The middle finger of a prosthetic hand takes the drive's force from a link and passes part of it to its neighbours through a common shaft. This is its rigid core, under a soft pad and a glove.

With the finger shut, from the knuckle axis (x to the fingertips, y to the back of the hand):
- Shaft: 6 mm square, sides along x and y.
- Link pin: 3 mm, hardened, at (-4.7, -11.0), standing out on the thumb side. A second plate holds its far end. Force on the pin: up to 1,800 N, half of it here.
- Glove finger: about 17 mm wide inside, its middle through (31, -40) and (25, -65), tip at (23, -81).
- Loads at (34, -15): 450 N toward the elbow, or 120 N sideways along the shaft.
- Torque about the shaft when a hand without power is forced open by this fingertip: 19 N m.
- Room along the shaft: 5.1 mm, between a sleeve's flange and the face of the link's ball.

Quantity: 200 a year.

I take 5 mm 7075-T6, which fills the room along the shaft but for 0.1 mm of play. Forced open, the blade bears about 17 N m beside the hub: 6 × 17,000 / (5 × 9²) = 252 MPa, about half of this alloy's yield. But the heel's round end meets the blade's palm edge just there, at (9.6, -9.2), on the side that is stretched. A sharp corner would more than double the stress, to beyond yield, and a crack could start there. So the corner is rounded to a 2.5 mm radius, about the most that fits on the blade's short straight edge before the bend; the peak is then about 1.4 × 252 = 350 MPa, 70% of yield. Sideways, the moment through the hub is 120 × 37 = 4.4 N m, and the section left beside both holes is about 12 mm: 6 × 4,400 / (12 × 5²) = 88 MPa.

The outline is laser-cut. A blade 9 mm deep follows the glove's finger and ends 9 mm short of its tip. On the palm side of the hub a heel, 9 mm wide along an arc of 11 mm radius, carries the link pin and runs on into the blade, so the link's force reaches the finger without a narrow arm. It leaves 2 mm of metal outside the pin.

The shaft's hole is broached to 6.05 mm square. The pin's hole is finished to 2.98 mm for a press fit.

The model, in OpenSCAD:

```openscad
// Middle frame.

$fn = 96;
eps = 0.01;
ARC_STEPS = 48;

KNUCKLE = [126, -9];
SQUARE = 6;
SQUARE_PLAY = 0.05;
BLADE = 5;
BLADE_BEND = 28;
HUB_R = 6.5;
knee = [160, -24] - KNUCKLE;
tip = [152, -77] - KNUCKLE;
depth = 9;
LEVER_R = 12;
LEVER_ANGLE = -113;
LEVER_PIN = 3;
HEEL_R = 11;
HEEL_WIDE = 9;
HEEL_CORNER_R = 2.5;  // rounding where the heel meets the blade's palm edge
DRIVER_ANGLE = -62;

knee_heading = atan2(knee.y, knee.x);
tip_heading = atan2(tip.y - knee.y, tip.x - knee.x);

function polar(radius, angle, centre = [0, 0]) =
    centre + radius * [cos(angle), sin(angle)];

function arc(radius, from, to, centre = [0, 0]) =
    [for (i = [0:ARC_STEPS]) polar(radius, from + (to - from) * i / ARC_STEPS, centre)];

// A straight bar with round ends
module bar(a, b, wide) {
    translate(a)
        rotate(atan2(b.y - a.y, b.x - a.x))
            hull() {
                circle(d = wide);
                translate([norm(b - a), 0]) circle(d = wide);
            }
}

// A digit's bent bar, from its pivot at the origin.
module blade() {
    bend_start = polar(norm(knee) - BLADE_BEND * tan((knee_heading - tip_heading) / 2), knee_heading);
    centre = polar(BLADE_BEND, knee_heading - 90, bend_start);
    bend_end = polar(BLADE_BEND, tip_heading + 90, centre);

    bar([0, 0], bend_start, depth);
    polygon(concat(
        arc(BLADE_BEND + depth / 2, knee_heading + 90, tip_heading + 90, centre),
        arc(BLADE_BEND - depth / 2, tip_heading + 90, knee_heading + 90, centre)));
    bar(bend_end, tip, depth);
}

module heel() {
    hull() {
        circle(HUB_R);
        for (angle = [LEVER_ANGLE, DRIVER_ANGLE])
            translate(polar(HEEL_R, angle)) circle(d = HEEL_WIDE);
        polygon(concat([[0, 0]], arc(HEEL_R + HEEL_WIDE / 2, LEVER_ANGLE, DRIVER_ANGLE)));
    }
}

// Left sharp, this corner would crack when the finger is forced open
module heel_corner() {
    heel_end = polar(HEEL_R, DRIVER_ANGLE - knee_heading);
    y = -depth / 2 - HEEL_CORNER_R;
    x = heel_end.x + sqrt(pow(HEEL_WIDE / 2 + HEEL_CORNER_R, 2) - pow(y - heel_end.y, 2));

    rotate(knee_heading)
        difference() {
            polygon([heel_end, [x, y], [x, 0]]);
            translate([x, y]) circle(HEEL_CORNER_R);
        }
}

module finger_outline() {
    blade();
    rotate(knee_heading)
        hull() {
            circle(HUB_R);
            translate([12, 0]) circle(d = depth);
        }
    heel();
    heel_corner();
}

difference() {
    linear_extrude(BLADE, center = true) finger_outline();
    translate(polar(LEVER_R, LEVER_ANGLE))
        cylinder(d = LEVER_PIN - 0.02, h = BLADE + 2 * eps, center = true);
    cube([SQUARE + SQUARE_PLAY, SQUARE + SQUARE_PLAY, BLADE + 2 * eps], center = true);
}
```
